A spring plunger locks the bend of a prosthetic wrist, and this is its moving pin; a knock on the fingers puts 520 N across it, and 60 are needed a year for dry indoor use. Depths run from the outer face of the lug that holds the plunger's sleeve: the sleeve is bored 3.8 mm from its inner end at 6.8 up to a step at 2.8, then 3.4 mm, and closes to 2.55 mm from 0.6 to 1.2 mm outside the face, while a swinging aluminium tongue starts at 7.0 with holes 2.55 mm wide and 3.5 deep, countersunk to 2.8 mm at the mouth. A spring of 2.7 mm inside diameter pushes inwards from 0.6 mm outside the face and needs 6.4 mm of length at rest, the pin must draw back 3 mm against the step and then clear the tongue, and a pull knob with a 2.48 mm bore sits from 1.2 to 4.5 mm outside.

Bending decides the material. The 520 N acts about 1.5 mm beyond the collar, and a 2.5 mm pin then sees 520 x 1.5 / 1.53 mm³ = 510 MPa. Soft steel would take a set, so it is 42CrMo4, turned, hardened and ground.

The tip stands 2.65 mm into the tongue. After the 3 mm pull it is 0.35 mm clear. A 0.3 mm lead-in helps it find the hole, and with the 0.125 mm depth of the hole's countersink leaves about 2.2 mm of full bearing: 520 / (2.5 x 2.2) = 95 MPa on the aluminium.

One 3.75 mm collar does three jobs. It guides the pin in the sleeve close to the load, gives the spring its seat, and meets the sleeve's step to end the pull. Behind it the stem goes back to 2.5 mm, passes through the spring and ends 3.9 mm outside the lug, where the knob is pressed on over 2.7 mm.

The model, in build123d:

```python
"""Lock pin."""

import math
from build123d import *

LUG_T = 6.8
LOCK_PIN_D = 2.5
FLEX_PLUNGER = (5, LUG_T, 2.85)
LOCK_BORES = (3.8, 3.4)
LOCK_COLLAR = -5.8
LEAD_IN = 0.3


def outline(*points):
    """A face through points; a pair of points is an arc through the first to the second."""
    edges, here = [], points[0]
    for p in (*points[1:], points[0]):
        if isinstance(p[0], tuple):
            edges.append(Edge.make_three_point_arc(here, *p))
            here = p[1]
        elif math.dist(here, p) > 1e-6:
            edges.append(Edge.make_line(here, p))
            here = p
    face = Face(Wire(edges))
    return face if face.normal_at().Z > 0 else -face


def spun(*points):
    """Revolves (radius, z) points about z."""
    with BuildSketch(Plane.XZ) as half:
        add(outline(*points))
    revolve(half.sketch, Axis.Z)


LOCK_STEM = 3.9


def pin_profile(_, length, out):
    collar, front, tip = LOCK_BORES[0] - 0.05, 0.1 - length, -length - out
    return [(LOCK_PIN_D - 2 * LEAD_IN, tip), (LOCK_PIN_D, tip + LEAD_IN), (LOCK_PIN_D, front), (collar, front), (collar, LOCK_COLLAR), (LOCK_PIN_D, LOCK_COLLAR),
            (LOCK_PIN_D, LOCK_STEM - 0.2), (LOCK_PIN_D - 0.4, LOCK_STEM)]


sizes = FLEX_PLUNGER

profile = pin_profile(*sizes)
with BuildPart() as pin:
    spun((0, profile[0][1]), *[(d / 2, z) for d, z in profile], (0, LOCK_STEM))

result = pin.part
```
